- Rearmost plate of a transfer switch's drive: it joins shafts, motor and boards to the frame.
- Datum: main shaft axis, x right, y up; z forward from the plate's front face. Millimetres.
- Bushes, barrels 2.66 long: 20.04 outside at (0,0); 12.04 at (35,−29) and (35,83).
- Spacers in front, spigots 8.47: x −20 and 62.5, y 86 and −76.
- Motor behind, 1.5 kg: axis (25.2,−56.2), pilot 25, four M5 on a 50 circle.
- Two 10.5 screw heads slide in the plate's plane: y ±20, x −20.5 to 8.5.
- M3 board standoffs behind: (−23,−7), (61,25), (−25,76), (−25,42), (61,−10), (53,89).
- Grommet 12: (−11,63).
- Side walls: x −33.3 and 76, M5 screws at y 93 and −83, z −14. The left has locating slots 8.3 high, 2.96 wide, at y 75 and −65.
- Covers: y 102.3 and −92.3, M4 screws at x −12 and 55, z −14.
- Jam load: main bush 1.4 kN, crank's (35,−29) 1.5 kN.
- Air to 50 °C. Yearly: 1,500.

One folded plate can hold the bearings, the motor and the frame joints, so I laser-cut it from 2.66 mm S235 and bend eight tabs. They all point backward, because the mechanism fills the space in front. Slots 3 mm wide beside each tab free its bend.

The four side tabs take clinch nuts, so their M5 screws can be driven from outside. The four cover tabs are tapped M4 directly.

Two tenons, 8 mm wide, enter the left wall's slots with 0.15 mm of play each way. They locate the drive, and the screws only clamp it.

Bush seats and spacer holes are reamed to keep the shafts in line. The motor's hole is 25.2 mm. Its screw holes are turned 32°, which puts the nearest one 18 mm from the crank bush's centre.

The sliding screw heads run in two slots 12 mm wide and 40 mm long, with 0.25 mm left at each end of their travel.

In a jam the crank's seat bears 1,500 N / (12 x 2.66 mm) = 47 N/mm².

CAD program (FreeCAD, mm):

```python
"""Motor plate, drawn with the main shaft's axis at (281, -5) and the plate's front face at z = 2.66."""

import FreeCAD as App
import Part
from FreeCAD import Vector
from math import atan2, cos, degrees, radians, sin


def sizes(**named):
    """The sizes of one feature, by name."""
    return named


def polar(r, angle, about=(0, 0), aside=0):
    a = radians(angle)
    return about[0] + r * cos(a) - aside * sin(a), about[1] + r * sin(a) + aside * cos(a)


PLATE = 2.66
SKIN = 1.21
CLEAR = {3: 3.4, 4: 4.5, 5: 5.5, 6: 6.6, 8: 9, 10: 11}
RUN = 0.05
SLIP = 0.3
LOOSE = 0.5
STROKE = 24
TAIL_SCREW_U = -18
TAIL_SCREW_V = 20
HEAD_SLOT = 12  # width of the slots for the sliding screw heads
DECK_RIGHT = 245
OVERRUN = 2.5
CASE_V = 98.5
BAY_LEFT, BAY_RIGHT, BAY_V = DECK_RIGHT + PLATE, 357, CASE_V - SKIN
TAB_WIDTH, TAB_LENGTH, TAB_HOLE, RELIEF = 18, 22, 14, 3
SIDE_TAB_V, CASE_TAB_X = 88, [269, 336]
TENON = sizes(v=70, width=8, length=2.5, corner=1)  # the tenons locate the drive in the left wall
PILLARS = [(x, v) for x in (261, 343.5) for v in (-81, 81)]
PILLAR_SPIGOT = sizes(d=8.5, play=0.03, long=PLATE + 3, short=2.2)  # they line the plates up, in holes reamed with the bushes' seats
SHAFT_X = 281
SHAFT_V = -5
SHAFT = (SHAFT_X, SHAFT_V)
SHAFT_D = 16
JOURNAL = 8
CLOSE_IN = 0.05  # a bush's bore loses 0.04 of this as it is pressed in
MAIN_BUSH = sizes(bore=SHAFT_D + CLOSE_IN, seat=20, flange=24, height=1.5)
SMALL_BUSH = sizes(bore=JOURNAL + CLOSE_IN, seat=12, flange=16, height=2.5)
CRANK = (35, -29)
CRANK_ARM = 56
STRUT = 56
ANCHOR = (CRANK[0], CRANK[1] + CRANK_ARM + STRUT)
FAST = sizes(module=0.8, pinion=12, wheel=62, width=8, h=187)
SLOW = sizes(module=1, pinion=12, wheel=63, width=8, h=153)
FINAL = sizes(module=1.5, pinion=12, wheel=42, width=12, h=172)
STAGES = [FAST, SLOW, FINAL]
CENTRES = [stage["module"] * (stage["pinion"] + stage["wheel"]) / 2 for stage in STAGES]
MESH_WAYS = [215, -76, -4]  # from each wheel to its pinion
SLOW_AT = polar(CENTRES[2], MESH_WAYS[2], SHAFT)
FAST_AT = polar(CENTRES[1], MESH_WAYS[1], SLOW_AT)
MOTOR_AT = polar(CENTRES[0], MESH_WAYS[0], FAST_AT)
MOTOR_PILOT = 25
MOTOR_BOLT_R = 25
MOTOR_TURN = 32
BOARD_SCREWS = [(258, -12), (342, 20), (256, 71)]
PHASE_SCREWS = [(256, 37), (342, -15), (334, 84)]
GROMMET_HOLE, WIRE_WAY = 12, (270, 58)  # for the wires through the plate
CLINCH_NUT, CLINCH_STANDOFFS = sizes(d=8.7, height=2, shank=6.4, depth=0.9), {3: 4.2, 4: 7.1}  # self-clinching; the nut is M5
SIDES = (1, -1)


def pierce(d, *places):
    return [Part.makeCylinder(d / 2, PLATE, Vector(x, y, 0)) for x, y in places]


def slot(start, end, width):
    """A slot through the plate, between the centres of its round ends."""
    a, b = Vector(start[0], start[1], 0), Vector(end[0], end[1], 0)
    along = (b - a).normalize() * (width / 2)
    across = Vector(-along.y, along.x, 0)
    wire = Part.Wire([
        Part.LineSegment(a - across, b - across).toShape(),
        Part.Arc(b - across, b + along, b + across).toShape(),
        Part.LineSegment(b + across, a + across).toShape(),
        Part.Arc(a + across, a - along, a - across).toShape(),
    ])
    return Part.Face(wire).extrude(Vector(0, 0, PLATE))


def flange(corner, out, up, width, length, t):
    """A right-angle bend with an inside radius of t; corner is the middle of its sharp outside edge."""
    side = out.cross(up)
    start = corner - side * (width / 2)

    def at(x, y):
        return start + out * x + up * y

    k = sin(radians(45))
    wire = Part.Wire([
        Part.Arc(at(-2 * t, 0), at(-2 * t + 2 * t * k, 2 * t - 2 * t * k), at(0, 2 * t)).toShape(),
        Part.LineSegment(at(0, 2 * t), at(0, length)).toShape(),
        Part.LineSegment(at(0, length), at(-t, length)).toShape(),
        Part.LineSegment(at(-t, length), at(-t, 2 * t)).toShape(),
        Part.Arc(at(-t, 2 * t), at(-2 * t + t * k, 2 * t - t * k), at(-2 * t, t)).toShape(),
        Part.LineSegment(at(-2 * t, t), at(-2 * t, 0)).toShape(),
    ])
    return Part.Face(wire).extrude(side * width)


def in_mechanism(place):
    """Where a place measured from the main shaft lies in the program's coordinates."""
    return SHAFT_X + place[0], SHAFT_V + place[1]


SIDE_TABS = [((x, s * SIDE_TAB_V), (way, 0)) for x, way in ((BAY_LEFT, -1), (BAY_RIGHT, 1)) for s in SIDES]
CASE_TABS = [((x, s * BAY_V), (0, s)) for x in CASE_TAB_X for s in SIDES]
MOTOR_SCREWS = [polar(MOTOR_BOLT_R, MOTOR_TURN + 90 * k, MOTOR_AT) for k in range(4)]

edge_v = SIDE_TAB_V + TAB_WIDTH / 2
plate = Part.makeBox(BAY_RIGHT - BAY_LEFT - 2 * SLIP, 2 * edge_v, PLATE, Vector(BAY_LEFT + SLIP, -edge_v, 0))

# Room for the tabs' bends, with a relief slot at each side
cuts = []
for place, out in SIDE_TABS + CASE_TABS:
    angle = degrees(atan2(out[1], out[0]))
    r, w = 2 * PLATE, TAB_WIDTH / 2 + RELIEF
    corners = [polar(x, angle, place, y) for x, y in ((-r, -w), (r, -w), (r, w), (-r, w), (-r, -w))]
    notch = Part.Face(Part.makePolygon([Vector(x, y, 0) for x, y in corners]))
    cuts.append(notch.extrude(Vector(0, 0, PLATE)))
    for s in SIDES:
        aside = s * (TAB_WIDTH + RELIEF) / 2
        inner = polar(-r - LOOSE, angle, place, aside)
        if abs(inner[1]) < edge_v:  # the side tabs' other slots would lie beyond the plate
            cuts.append(slot(inner, polar(r + LOOSE, angle, place, aside), RELIEF))

cuts += pierce(MAIN_BUSH["seat"], SHAFT)
cuts += pierce(SMALL_BUSH["seat"], in_mechanism(CRANK), in_mechanism(ANCHOR))
cuts += pierce(PILLAR_SPIGOT["d"], *PILLARS)
cuts += pierce(GROMMET_HOLE, WIRE_WAY)
cuts += pierce(MOTOR_PILOT + 4 * RUN, MOTOR_AT)
cuts += pierce(CLEAR[5], *MOTOR_SCREWS)
cuts += pierce(CLINCH_STANDOFFS[3], *(BOARD_SCREWS + PHASE_SCREWS))

for s in SIDES:
    x, y = SHAFT_X + TAIL_SCREW_U + STROKE / 2, SHAFT_V + s * TAIL_SCREW_V
    reach = STROKE / 2 + OVERRUN - LOOSE
    cuts.append(slot((x - reach, y), (x + reach, y), HEAD_SLOT))

plate = plate.cut(cuts)

# Tenons
added = []
for s in SIDES:
    corner = Vector(BAY_LEFT - TENON["length"], s * TENON["v"] - TENON["width"] / 2, 0)
    tenon = Part.makeBox(2 * TENON["length"], TENON["width"], PLATE, corner)
    upright = [e for e in tenon.Edges if abs(e.CenterOfMass.z - PLATE / 2) < 0.01]
    added.append(tenon.makeFillet(TENON["corner"], upright))

# Tabs, bent down from the top of the plate
bores = []
up = Vector(0, 0, -1)
for place, out in SIDE_TABS + CASE_TABS:
    corner = Vector(place[0], place[1], PLATE)
    way = Vector(out[0], out[1], 0)
    added.append(flange(corner, way, up, TAB_WIDTH, TAB_LENGTH, PLATE))
    d = CLINCH_NUT["shank"] if out[0] else 4
    bores.append(Part.makeCylinder(d / 2, PLATE, corner + up * TAB_HOLE, way * -1))

result = plate.multiFuse(added).removeSplitter().cut(bores)
Part.show(result)
```
